Please design the road wheel for a small indoor toy car. It is pushed onto its axle by a child, by hand, and must then stay put and turn with it.

The axle's centre is 17 mm above the floor. Its end is Ø2 with a 0.3 mm chamfer, followed by a straight knurl 2.2 mm long, 2.04 mm over its crests. Measured outward from the face of the axle's bearing, a Ø5 flange, the axle ends at 14.4 mm. Leave 0.4 mm between that face and the wheel. The end must be covered, for safety. Body panels stand 18 mm ahead of the axle's centre and behind it, and you may reach 24 mm out from the bearing.

One wheel may have to pass the full stall torque, 8.9 mN m; it carries 0.26 N. Four go on a car, so 80,000 a year. It should look like an off-road wheel.

The knurl stretches a 1.95 mm bore by 0.09 / 1.95 = 4.6 %. PP takes that without cracking, where a brittle styrene could split, so the wheel is one PP moulding.

It is a cup, open toward the car, 34 mm in diameter and 15 mm wide, with a wall of about 1 mm at the rim. A slim hub stands out 2 mm on the inside and runs beside the bearing.

The blind bore starts with a 2.05 mm guide, slightly tapered, so the wheel goes on straight and freely. Only the last 2.2 mm grips. The bore's floor is the stop and sets the 0.4 mm gap, and 3 mm of plastic covers the axle's end.

The tread has 14 shoulder blocks and a ribbed band. The mould parts at the band's inner edge, and every pocket widens toward its open end so that it draws without slides. Five windows make the spokes. Hard PP may slip on polished floors.

CAD program (build123d, mm):

```python
"""Wheel. A cup, open toward the car; z = 0 is its inner rim."""

from math import radians, tan
from build123d import *

CORNER = 0.5  # corners that hands meet
LEAD_IN = 0.3
AXLE_Z = 17
DRAFT, BLEND = 1.5, 0.5  # of the mouldings: degrees, and inside corners
AXLE_D, AXLE_LENGTH, AXLE_CHAMFER = 2, 85, 0.3
PRESS, PRESS_LENGTH = 0.05, 2.2
GUIDE_PLAY, GUIDE_DRAFT = 0.05, 0.5  # ahead of the tight part of a blind bore
WHEEL_X = 30.5  # inner rim
WHEEL_R, WHEEL_WIDTH = AXLE_Z, 15
HUB_D, HUB_OUT = 5, 2
BAND = (5.5, 9)  # ribbed band of the tread; the mould parts at its inner edge
CROWN_R, RIM_R, SHOULDER_R, SHOULDER_Z = 16.7, 16, 16, 14.3
LUGS, BAND_GROOVES = 14, 3  # grooves in the band from one tongue to the next
SHOULDER_NOTCH = ((SHOULDER_Z, 14, 2.3), (10.8, 15, 2))
SHOULDER_CHANNEL = ((SHOULDER_Z, 16.1, 2.3), (9.4, 16.3, 2))
SHOULDER_DIMPLE = ((SHOULDER_Z, 15.7, 2), (12, 16, 1.3))
RIM_CHANNEL = ((0, 15.8, 2.2), (4.6, 16.4, 1.8))
RIM_DIMPLE = ((0, 15.75, 2.2), (2, 16, 1.4))
BAND_GROOVE = ((BAND[1], 16.65, 0.8), (BAND[0], 16.75, 0.6))
OUTER_TONGUE = ((BAND[1], 16.9, 2.8), (10.8, 16.8, 1.6))
INNER_TONGUE = ((BAND[0], 16.9, 2.8), (3.7, 16.75, 1.6))
WHEEL_FACE = [(13.7, SHOULDER_Z), (13.5, 14.6), (12.8, 14.6), (12.6, WHEEL_WIDTH), (11.4, WHEEL_WIDTH), (11.2, 13), (9.1, 13), (8.9, 14.8),
              (4.8, 14.8), (4.5, 13.3), (2.9, 13.3), (2.65, WHEEL_WIDTH), (0, WHEEL_WIDTH)]
WHEEL_CEILING = 11.8
WHEEL_INSIDE = [(14.9, 0), (14.7, 7), (13, 10.6), (12.6, WHEEL_CEILING)]
SPOKES = 5
STAR_WINDOW = [(5.4, 0, 0.3), (7.6, -2.9, 0.3), (8.2, 0, 6), (7.6, 2.9, 0.3)]
STUDS, STUD_R, STUD_D, STUD_H = 15, 10.15, 0.9, 0.7


def rounded(corners, radius=CORNER):
    """A polygon with round corners: (u, v) takes the common radius, (u, v, r) its own."""
    points = [c[:2] for c in corners]
    if sum(a[0] * b[1] - b[0] * a[1] for a, b in zip(points, points[1:] + points[:1])) < 0:
        points.reverse()
    with BuildSketch() as shape:
        Polygon(*points, align=None)
        for u, v, *own in corners:
            if r := own[0] if own else radius:
                fillet(shape.vertices().sort_by_distance((u, v, 0))[0], r)
    return shape.sketch


def about_z(corners):
    """A (radius, z) section, ready to revolve."""
    return Plane.XZ * rounded(corners, 0)


def blind_bore(start, floor):
    """Section of a bore for a 2 mm shaft's end: a lead-in, a guide, and the tight part above the floor, which is the stop."""
    guide_r, tight_r, grip = (AXLE_D + GUIDE_PLAY) / 2, (AXLE_D - PRESS) / 2, floor - AXLE_CHAMFER - PRESS_LENGTH
    mouth_r = guide_r + (grip - start) * tan(radians(GUIDE_DRAFT))
    return about_z([(0, start), (mouth_r + LEAD_IN, start), (mouth_r, start + LEAD_IN), (guide_r, grip - LEAD_IN), (tight_r, grip), (tight_r, floor), (0, floor)])


def tread_pocket(opening, end):
    """A pocket in the tread on +x; it widens toward its opening, so that the mould draws out."""
    with BuildPart() as pocket:
        for z, floor, width in (opening, end):
            with BuildSketch(Plane.XY.offset(z)):
                with Locations((floor, 0)):
                    Rectangle(WHEEL_R + 1 - floor, width, align=(Align.MIN, Align.CENTER))
        loft(ruled=True)
    return pocket.part


def tread_tongue(root, tip):
    """A low pad on the tread on +x; it narrows away from the band."""
    with BuildPart() as tongue:
        for z, top, width in (root, tip):
            with BuildSketch(Plane.XY.offset(z)):
                with Locations((RIM_R, 0)):
                    Rectangle(top - RIM_R, width, align=(Align.MIN, Align.CENTER))
        loft(ruled=True)
    return tongue.part


slope = tan(radians(DRAFT))
lug = 360 / LUGS
with BuildPart() as wheel:
    with BuildSketch(Plane.XZ) as section:
        with BuildLine():
            SagittaArc((RIM_R, 0), (CROWN_R, BAND[0]), -0.1)
            Polyline((CROWN_R, BAND[0]), (WHEEL_R, BAND[0]), (WHEEL_R - 0.05, BAND[1]), (CROWN_R - 0.1, BAND[1]))
            SagittaArc((CROWN_R - 0.1, BAND[1]), (SHOULDER_R, SHOULDER_Z), -0.15)
            Polyline((SHOULDER_R, SHOULDER_Z), *WHEEL_FACE, (0, -HUB_OUT), (HUB_D / 2, -HUB_OUT),
                     (HUB_D / 2 + slope * (WHEEL_CEILING + HUB_OUT), WHEEL_CEILING), *reversed(WHEEL_INSIDE), (RIM_R, 0))
        make_face()
        fillet([v for v in section.vertices() if WHEEL_CEILING - LEAD_IN < v.Y < SHOULDER_Z - LEAD_IN], BLEND)
    revolve(axis=Axis.Z)
    revolve(blind_bore(-HUB_OUT, AXLE_LENGTH / 2 - WHEEL_X), Axis.Z, mode=Mode.SUBTRACT)
    for tongue, start in ((OUTER_TONGUE, lug / 2), (INNER_TONGUE, 0)):
        with PolarLocations(0, LUGS, start):
            add(tread_tongue(*tongue))
    grooves = [(BAND_GROOVE, lug / 2 + k * lug / (BAND_GROOVES + 1)) for k in range(1, BAND_GROOVES + 1)]
    for pocket, start in ((SHOULDER_NOTCH, 0), (SHOULDER_CHANNEL, 0), (SHOULDER_DIMPLE, lug / 2), (RIM_CHANNEL, lug / 2), (RIM_DIMPLE, 0), *grooves):
        with PolarLocations(0, LUGS, start):
            add(tread_pocket(*pocket), mode=Mode.SUBTRACT)
    with BuildSketch(Plane.XY.offset(WHEEL_WIDTH)):
        with PolarLocations(0, SPOKES):
            add(rounded(STAR_WINDOW))
    extrude(amount=WHEEL_CEILING - WHEEL_WIDTH, taper=DRAFT, mode=Mode.SUBTRACT)
    with Locations((0, 0, min(z for _, z in WHEEL_FACE))), PolarLocations(STUD_R, STUDS):
        Cone(STUD_D / 2, STUD_D / 2 - 0.1, STUD_H, align=(Align.CENTER, Align.CENTER, Align.MIN))

result = wheel.part
```
